Design the knob for a small hand valve on a vacuum pump; fingers turn it through four turns with up to 0.5 N m.

Take the bonnet's outer face as datum, with the valve shut. A round nose, 16 mm across, stands 9.5 mm out of it. The spindle comes through the nose as an M6 thread up to 13.5 mm, followed by a knurled end, 4.8 mm across, up to 20.5 mm. The knob must hold on that knurl for good. Four screw heads, 5.5 across and 3 high, sit on the face at 14 mm to each side and 14 mm up and down from the axis. When the valve opens, the knob moves 4 mm outward.

It is used indoors with gloves on. One for each of 1,500 pumps a year.

I make the knob a hollow cap that covers the nose and keeps the valve short. It is 27.5 mm across and 23.5 long, and starts 0.5 mm off the bonnet. The screw heads begin 17 mm from the axis, so it clears them by 3 mm. At this diameter 0.5 N m takes 0.5 / 0.01375 = 36 N at the rim, which gloved fingers can give.

Acetal is tough enough to be pressed over a knurl. The hole is 4.7 mm, 0.1 under the knurl, in a hub 7.8 mm across. The hub starts at 13.5 mm, 4 mm beyond the nose, and is 8 mm deep, so it takes the whole 7 mm of knurl.

The knob is injection-moulded. Skirt and top are about 2.5 mm thick and the hub's wall is thinner, to avoid sink marks. The skirt tapers inside and out to leave the mould, and the outer edge at the top is rounded by 4 mm for the hand.

CAD program (FreeCAD, mm):

```python
"""Valve knob, with the valve shut: z runs outward along the spindle, and the bonnet's outer face lies at z = 40.5."""

import math
import FreeCAD as App
import Part
from FreeCAD import Vector

RIB_ROOT = 0.6
VALVE_L = 31
BONNET_T = 9.5
KNOB_D = 27.5
KNOB_L = 23.5
KNOB_FLAT = 12
KNOB_WALL = 2.5
KNURL_D = 4.8
KNURL_GRIP = 0.1
KNOB_HUB = 54
KNOB_AT = VALVE_L + BONNET_T + 0.5


def slope(degrees):
    return math.tan(math.radians(degrees))


def corner(before, point, after, radius):
    """Start, middle and end of the arc that rounds a corner."""
    a, b = (before - point).normalize(), (after - point).normalize()
    half = a.getAngle(b) / 2
    reach = radius / math.tan(half)
    return point + a * reach, point + (a + b).normalize() * (radius / math.sin(half) - radius), point + b * reach


def path(points, radii):
    """Straight runs through the points, with an arc at each corner that has a radius."""
    arcs = [corner(points[k - 1], p, points[(k + 1) % len(points)], r) if r else (p, p, p) for k, (p, r) in enumerate(zip(points, radii))]
    edges = []
    for k, arc in enumerate(arcs):
        if radii[k]:
            edges.append(Part.Arc(*arc).toShape())
        onward = arcs[(k + 1) % len(arcs)][0]
        edges.append(Part.LineSegment(arc[2], onward).toShape())
    return Part.Wire(edges)


def turned(*profile):
    """Revolves a half section of (radius, z) or (radius, z, corner radius) about the z axis."""
    section = path([Vector(p[0], 0, p[1]) for p in profile], [p[2] if len(p) > 2 else 0 for p in profile])
    return Part.Face(section).revolve(Vector(0, 0, 0), Vector(0, 0, 1), 360)


def knob_body():
    top = KNOB_AT + KNOB_L
    return turned((0, KNOB_AT), (KNOB_D / 2, KNOB_AT), (KNOB_D / 2, KNOB_AT + 1.5), (KNOB_D / 2 - 1, top - 1.5, 4), (KNOB_FLAT / 2, top), (0, top))


ceiling, skirt, hub, hole = KNOB_AT + KNOB_L - KNOB_WALL, KNOB_D / 2 - KNOB_WALL, KNURL_D / 2 + 0.6 * KNOB_WALL, (KNURL_D - KNURL_GRIP) / 2

# the hollow and the hub
hollow = turned((0, KNOB_AT), (skirt, KNOB_AT), (skirt - (ceiling - KNOB_AT) * slope(2.5), ceiling - 1, 1.5), (KNOB_FLAT / 2, ceiling, 3), (hub + (ceiling - KNOB_HUB) * slope(1), ceiling, RIB_ROOT),
                (hub, KNOB_HUB), (hole, KNOB_HUB), (hole, ceiling, RIB_ROOT), (0, ceiling))

result = knob_body().cut(hollow)
Part.show(result)
```
